This part closes the lower end of a foamed freezer door, hinged on the right, and passes the door's weight to the hinge.

Datum: the door's front, hinge-side corner at its underside; u towards the handle, v to the rear.

- The skin is 0.6 mm steel, 688 mm wide and 66 mm deep outside, with 7 mm bevels on both front edges.
- The inner side of the plastic grip runs through (688, 20), (662, 20), (662, 46), (684, 50) and (684, 64).
- The plastic inner frame starts 17 mm above the underside, from u = 8 to 678; the back must be closed below it.
- A 25 mm square hinge tube enters at (22, 28) once the door is foamed, and reaches 156 mm up. Its plate lies under the cap and has three M5 screws, 21 mm from the tube's centre: towards the front, the rear and the handle.
- The door weighs about 18 kg. A shove against its open stop puts 65 N·m on the three screws.
- Must hold foam while it sets. 1,500 a year.

Sealing the foam needs only thin sheet; the hinge screws decide the thickness. They share 65 N·m unevenly: the worst two lie 22.1 mm from the screws' common centre, the third 14 mm, so each of the two takes 65,000 x 22.1 / (2 x 22.1² + 14²) = 1220 N. In 3 mm steel that is 81 MPa of bearing pressure, which DC01 stands without the holes growing.

The outline follows the inside of skin and grip, so the cap goes into the door's end and needs only tape until the foam sets. Powder adds about 0.08 mm to each edge, so a cap cut to their exact size would be 0.16 mm too long and jam: the blank is cut 0.3 mm clear all round, and the tape closes the 0.2 mm gap that powder leaves. At the back it turns up in a 16.7 mm flange, 669.4 mm wide, and ends 0.3 mm under the inner frame's lower edge. That closes the back with one bend. Beside the flange's ends the underside stays open, 7.7 x 5.4 mm at the hinge side and 6.3 x 4 mm at the grip, so tape must cover these two notches as well.

A 29 mm square opening lets the 25 mm tube through with 2 mm on each side. Round it are three 5.5 mm holes for the screws, whose nuts are welded on top before foaming. The tube comes later, so a thin-walled former must stand on the cap over opening and nuts while the foam sets, with room for the tube's 156 mm; otherwise foam fills the tube's place and the threads.

All this is one laser blank and one bend, then powder, with the places for welding and earthing masked.

CAD program (build123d, mm):

```python
"""Right bottom cap. From the brief's datum, x = 710 - u and y = v; z = 0 is the underside."""

from build123d import *

DOOR_SKIN = 0.6
EDGE_R = 4
BAY = 367
MID = 1000
DOOR_IN = 22
DOOR_OUT = 710
DOOR_LOW = 146
DOOR_T = 66
BEVEL = 7
LIP, GRIP_DEEP, GRIP_WIDE, CAP_T, PROFILE_T = 20, 24, 22, 3, 2
FRAME_W = 670
FRAME_H = 1674
PIN_X = 688
PIN_Y = 28
CLOSER_SCREWS = [(-21, 0), (0, -21), (0, 21)]
TUBE = 25
PLAY = 0.3  # all round the blank, so that the powdered cap goes in
SUB = Mode.SUBTRACT
ALONG = {"X": (0, 90, 0), "Y": (-90, 0, 0), "Z": (0, 0, 0)}


def block(xs, ys, zs, mode=Mode.ADD):
    with Locations((sum(xs) / 2, sum(ys) / 2, sum(zs) / 2)):
        Box(*[abs(b - a) for a, b in (xs, ys, zs)], mode=mode)


def about(middle, size):
    return middle - size / 2, middle + size / 2


def holes(d, places, axis="Z", length=20):
    with Locations(*places):
        Cylinder(d / 2, length, rotation=ALONG[axis], mode=SUB)


def prism(sketch, plane, span, mode=Mode.ADD):
    start, end = sorted(v * sum(plane.z_dir) for v in span)
    extrude(plane.offset(start) * sketch, end - start, dir=plane.z_dir, mode=mode)


def fold(plane, points, t, span, r=None):
    """Sheet t thick, to the left of the points, bent at each of them to the inside radius r."""
    face = [Vector(p) for p in points]
    left = [(b - a).normalized().rotate(Axis.Z, 90) for a, b in zip(face, face[1:])]
    back = [p + (m + n) * t / (1 + m.dot(n)) for p, m, n in zip(face, left[:1] + left, left + left[-1:])]
    with BuildSketch(mode=Mode.PRIVATE) as section:
        Polygon(*face, *back[::-1], align=None)
        for p, q, m, n in zip(face[1:], back[1:], left, left[1:]):
            outer, inner = (p, q) if m.cross(n).Z > 0 else (q, p)
            fillet(section.vertices().sort_by_distance(outer)[0], (r or t) + t)
            fillet(section.vertices().sort_by_distance(inner)[0], r or t)
    prism(section.sketch, plane, span)


def at(places, z, origin=(0, 0, 0)):
    return [Vector(x, y, z) + origin for x, y in places]


GRIP_FACE = [(DOOR_IN, LIP + 2), (DOOR_IN + GRIP_DEEP, LIP + 2), (DOOR_IN + GRIP_DEEP, LIP + 2 + GRIP_WIDE), (DOOR_IN + 2, LIP + 6 + GRIP_WIDE), (DOOR_IN + 2, DOOR_T), (BAY - FRAME_W / 2, DOOR_T)]
GRIP_EDGE = [(x + i * (PROFILE_T + PLAY), y + j * (PROFILE_T + PLAY)) for (x, y), (i, j) in zip(GRIP_FACE, [(0, -1), (1, -1), (1, 1), (1, 1), (1, -1), (0, -1)])]


def door_plan(back):
    """The room inside skin and grip, less the play."""
    t = DOOR_SKIN + PLAY
    a, b, e = DOOR_IN + t, DOOR_OUT - t, BEVEL - 0.2 - PLAY
    with BuildSketch(mode=Mode.PRIVATE) as plan:
        Polygon((a, LIP - PLAY), (a, t + e), (a + e, t), (b - e, t), (b, t + e), (b, back), (GRIP_EDGE[4][0], back), *GRIP_EDGE[3:0:-1], align=None)
        fillet([v for v in plan.vertices() if v.Y < LIP / 2 or v.X > BAY], EDGE_R)
    return plan.sketch


with BuildPart() as part:
    prism(door_plan(DOOR_T - 2 * CAP_T), Plane.XY, (0, CAP_T))
    fold(Plane.YZ, [(DOOR_T - 10, 0), (DOOR_T, 0), (DOOR_T, MID - FRAME_H / 2 - DOOR_LOW - PLAY)], CAP_T, about(BAY, FRAME_W - 2 * PLAY))
    block(about(PIN_X, TUBE + 4), about(PIN_Y, TUBE + 4), (0, CAP_T), SUB)
    holes(5.5, at(CLOSER_SCREWS, 0, (PIN_X, PIN_Y)))

result = part.part
```
